Head and chest cover of a diving robot; 20 a year, orange. Origin midway between the shoulders: x sideways, y to the back, z up.

- Frame threads, M3: x ±141.5, z 57 and 72, on face y −84; x ±30, z 195, on face y 96
- Inside: a hull 140 mm across and 206 mm long, along x at y 14, z 125; its clamps reach z 215
- Arm plugs, 15.5 mm, leave sideways at y 14, z 131, and are pulled before the cover comes off
- Cable glands, 17 mm, stay in the back at x ±120, z 150
- Camera 92 × 69 × 36 mm, facing forward at z 220, with two M4 threads 64 mm apart in its back
- Stop switch on top: 46 mm disc, 13 mm stem, two M3 threads 36 mm apart
- Shoulder covers, 106 mm across on the line y 0, z 0, begin at x ±159
- It lifts straight up, and floods

The cover floods, so pressure is equal on both sides and a 3 mm wall will do. Powder-printed PA12 makes the wells, pads and bosses in one piece without a mould. It is 328 mm wide, 195 mm deep and 285 mm high.

The back has two 20 mm slots, open below, so the cover lifts off with the glands in place. Arm plugs pass through 30 mm holes. At the lower edge, arcs of 55 mm radius clear the shoulder covers by 2 mm.

The camera sits in a 95 × 72 mm well, screwed from behind through a 3 mm floor. The front leans back 11 degrees, so the camera looks slightly up, which is more nearly ahead when the robot swims face down.

A 70 mm boss raises the stop switch 12 mm above the roof, where a hand finds it. Pads bridge the gaps to the frame at all six screws. Two 6 mm vents near the top let air out.

CAD program (build123d, mm):

```python
"""Fairing."""

import math
from typing import NamedTuple
from build123d import *

LEFT, RIGHT = 1, -1
SIDE = {LEFT: "left", RIGHT: "right"}
CLEARANCE = {2.5: 2.9, 3: 3.4, 4: 4.5, 5: 5.5, 6: 6.6, 8: 9}
CAP_HEAD = {2.5: 4.5, 3: 5.5, 4: 7, 5: 8.5, 6: 10, 8: 13}
DRILL_POINT = 140
REAM_STOCK = 0.2
SLEEVE_D = 106
FRAME_X, FRONT_Y, BACK_Y = 158, -84, 92
SIDE_T = 4
BACK_T = 4
INNER_X = FRAME_X - SIDE_T
BAR_W = 25
RAIL_Z = (-381, 82)
RAIL_X = INNER_X - BAR_W / 2
HULL_Y = 14
HULL_Z = 125
HULL_PORTS = {"arm": (0, 6), "upper front": (-30, 28), "upper rear": (30, 28), "side": (-46, 2), "lower front": (-36, -30), "lower rear": (36, -30)}
FAIRING_SIDE = [(-95, 49, 0), (-95, 92, 30), (-61, 270, 30), (-13, 322, 34), (48, 322, 34), (100, 215, 40), (100, 49, 0)]  # y, z, radius
FAIRING_FRONT = [(164, 49), (164, 92), (123, 322)]
FAIRING_WALL, FAIRING_EDGE, FAIRING_SCREW_Z, FAIRING_REAR_SCREWS = 3, 20, (57, 72), [(-30, 195), (30, 195)]
FAIRING_HOLES = [(-45, 240, 14), (-45, 202, 14), (HULL_Y, HULL_Z + HULL_PORTS["arm"][1], 30)]  # y, z, diameter
FAIRING_VENTS = [(-10, 313), (10, 313)]  # let the air out as it dives
CAMERA = (92, 69, 36)
CAMERA_Z = 220
CAMERA_SCREW_X = 32
GLAND_AT = (120, 150)
GLAND_SLOT = 20
BUTTON_Y, BUTTON_BOSS_D, BUTTON_Z, BUTTON_GRIP = 19, 70, 334, 12.5


class Holes(NamedTuple):
    """Like holes. Each mouth is a point on the surface; out is the way out of the material."""

    mouths: list
    out: tuple
    d: float
    depth: float
    through: bool = False
    pitch: float = 0
    sink: float = 0
    seat: tuple = ()
    reamed: bool = False

    @property
    def drill_d(self):
        return round((self.d - self.pitch - REAM_STOCK * self.reamed) * 20) / 20

    @property
    def drill_depth(self):
        return self.depth + (0 if self.through else 1.6 * self.pitch + 0.6 * self.reamed)


def on(axis, level, points):
    """Points of a face square to that axis."""
    return [{"x": (level, a, b), "y": (a, level, b), "z": (a, b, level)}[axis] for a, b in points]


PX = (1, 0, 0)
PY = (0, 1, 0)
NY = (0, -1, 0)
PZ = (0, 0, 1)
NZ = (0, 0, -1)


def clear(mouths, out, m, depth):
    return Holes(mouths, out, CLEARANCE[m], depth, True)


def seated(mouths, out, m, depth, grip):
    return Holes(mouths, out, CLEARANCE[m], depth, True, seat=(CAP_HEAD[m] + 0.5, depth - grip))


def turned(profile):
    """The half section of a turned piece from (diameter, z) or (diameter, z, chamfer) corners, as (radius, z)."""
    points, out = [Vector(p[0] / 2, p[1]) for p in profile], []
    for k, corner in enumerate(profile):
        ends = (points[k - 1], points[(k + 1) % len(points)]) if len(corner) > 2 else ()
        out += [points[k] + (e - points[k]).normalized() * corner[2] for e in ends] or [points[k]]
    return [(round(p.X, 4), round(p.Y, 4)) for p in out]


def spun(profile):
    """That half section, revolved about z."""
    return Solid.revolve(Face(Wire.make_polygon([(r, 0, z) for r, z in turned(profile)])), 360, Axis.Z)


def tube(d, bore, z0, z1):
    return spun([(bore, z0), (d, z0), (d, z1), (bore, z1)])


def along_x(d, x0, x1):
    return Solid.make_cylinder(d / 2, x1 - x0, Plane((x0, 0, 0), z_dir=PX))


def block(x, y, z):
    """A box between two values on each axis."""
    x, y, z = sorted(x), sorted(y), sorted(z)
    return Solid.make_box(x[1] - x[0], y[1] - y[0], z[1] - z[0], Plane((x[0], y[0], z[0])))


def drill(*sets):
    """Takes holes out of the piece that is being built; blind ones end in the drill's point."""
    for h in sets:
        wall = [(h.sink + 1, 0.5), (h.d, (h.d - h.sink) / 2)] if h.sink else [(h.seat[0], 0.5), (h.seat[0], -h.seat[1]), (h.d, -h.seat[1])] if h.seat else [(h.d, 0.5)]
        point = h.drill_d / 2 / math.tan(math.radians(DRILL_POINT / 2))
        core = [(h.drill_d, -h.depth), (h.drill_d, -h.drill_depth)] if h.pitch or h.reamed else []
        floor = [(0, -h.depth)] if h.through else core + [(0, -h.drill_depth - point)]
        tool = spun([(0, 0.5), *wall, (h.d, -h.depth), *floor])
        add([tool.moved(Plane(m, z_dir=h.out).location) for m in h.mouths], mode=Mode.SUBTRACT)


GLANDS = {side: (side * GLAND_AT[0], GLAND_AT[1]) for side in SIDE}
FACE_LEAN = math.degrees(math.atan2(FAIRING_SIDE[2][0] - FAIRING_SIDE[1][0], FAIRING_SIDE[2][1] - FAIRING_SIDE[1][1]))
FACE = Pos(0, FAIRING_SIDE[1][0] + (CAMERA_Z - FAIRING_SIDE[1][1]) * math.tan(math.radians(FACE_LEAN)), CAMERA_Z) * Rot(90 - FACE_LEAN, 0, 0)
CAMERA_SCREWS, BUTTON_SCREWS, WELL_T = [(way * CAMERA_SCREW_X, 0) for way in (1, -1)], [(-18, 0), (18, 0)], 3
FAIRING_SCREWS = [(side * RAIL_X, z) for side in SIDE for z in FAIRING_SCREW_Z]
FAIRING_CEILING = FAIRING_FRONT[-1][1] - FAIRING_WALL
BUTTON_HOLES = seated(on("z", FAIRING_CEILING, [(x, BUTTON_Y) for x, _ in BUTTON_SCREWS]), NZ, 3, BUTTON_Z - FAIRING_CEILING, BUTTON_GRIP)


def fairing_body(inset):
    """The fairing's outer form, or with inset the room inside it."""
    bottom = FAIRING_SIDE[0][1]
    with BuildPart() as form:
        with BuildSketch(Plane.YZ) as side:
            Polygon(*[(y, z - 30 * (z == bottom)) for y, z, _ in reversed(FAIRING_SIDE)], align=None)
            for y, z, r in FAIRING_SIDE[1:-1]:
                fillet(side.vertices().sort_by_distance((y, z, 0))[0], r)
            if inset:
                offset(amount=-inset, kind=Kind.INTERSECTION)
        extrude(amount=200, both=True)
        (x0, _), (x1, z1), (x2, z2) = FAIRING_FRONT
        with BuildSketch(Plane.XZ) as front:
            half = [(x0 - inset, 0), (x1 - inset, z1), (x2 - inset + (x2 - x1) * 0.1, z2 + (z2 - z1) * 0.1)]
            Polygon(*half, *[(-x, z) for x, z in reversed(half)], align=None)
            fillet(front.vertices().group_by(Axis.Y)[1], 60)
        extrude(amount=200, both=True, mode=Mode.INTERSECT)
        split(bisect_by=Plane.XY.offset(bottom - inset))
        flanks = [f for f in form.faces() if abs(f.normal_at().X) > 0.9]
        edges = [e for f in flanks for e in f.edges()]
        fillet([e for e in edges if sum(e.is_same(o) for o in edges) == 1 and e.center().Z > bottom + 0.1], FAIRING_EDGE - inset)
    return form.part


(w, h, depth), top, front, rear = CAMERA, FAIRING_FRONT[-1][1], FAIRING_SIDE[0][0], FAIRING_SIDE[-1][0]
with BuildPart() as fairing:
    add(fairing_body(0))
    add(fairing_body(FAIRING_WALL), mode=Mode.SUBTRACT)
    add(spun([(0, top - 2), (BUTTON_BOSS_D, top - 2), (BUTTON_BOSS_D, BUTTON_Z, 2), (0, BUTTON_Z)]).moved(Pos(0, BUTTON_Y)))
    with BuildSketch(Plane(FACE).offset(-1)):
        RectangleRounded(w + 3 + 2 * WELL_T, h + 3 + 2 * WELL_T, 9 + WELL_T)
    extrude(amount=1 - depth - WELL_T)
    with BuildSketch(Plane(FACE).offset(1)):
        RectangleRounded(w + 3, h + 3, 9)
    extrude(amount=-1 - depth, mode=Mode.SUBTRACT)
    add([tube(d, 0, -depth - WELL_T, -depth).moved(FACE * Pos(x, y)) for d, points in ((CLEARANCE[4], CAMERA_SCREWS), (16, [(0, 18)])) for x, y in points],
        mode=Mode.SUBTRACT)
    add([block((side * (RAIL_X - 7), side * (RAIL_X + 7)), (front + 2.5, FRONT_Y), (FAIRING_SIDE[0][1], RAIL_Z[1])) for side in SIDE])
    add([block((x - 7, x + 7), (BACK_Y + BACK_T, rear - 1), (z - 7, z + 7)) for x, z in FAIRING_REAR_SCREWS])
    add([along_x(d, 100, 200).moved(Pos(0, y, z) * Rot(0, 90 - 90 * side, 0)) for y, z, d in FAIRING_HOLES for side in SIDE], mode=Mode.SUBTRACT)
    add(along_x(SLEEVE_D + 4, -200, 200), mode=Mode.SUBTRACT)
    with BuildSketch(Plane.XZ.offset(-rear)):  # open below, so that the fairing lifts off the glands
        with Locations(*[(x, z / 2) for x, z in GLANDS.values()]):
            SlotCenterToCenter(GLAND_AT[1], GLAND_SLOT, rotation=90)
    extrude(amount=FAIRING_WALL + 1, mode=Mode.SUBTRACT)
    drill(seated(on("y", front, FAIRING_SCREWS), NY, 3, FRONT_Y - front, 8), clear(on("y", rear, FAIRING_REAR_SCREWS), PY, 3, 4),
          Holes(on("y", rear, FAIRING_VENTS), PY, 6, 70, True),
          BUTTON_HOLES, Holes([(0, BUTTON_Y, BUTTON_Z)], PZ, 14, 15, True))

result = fairing.part
```
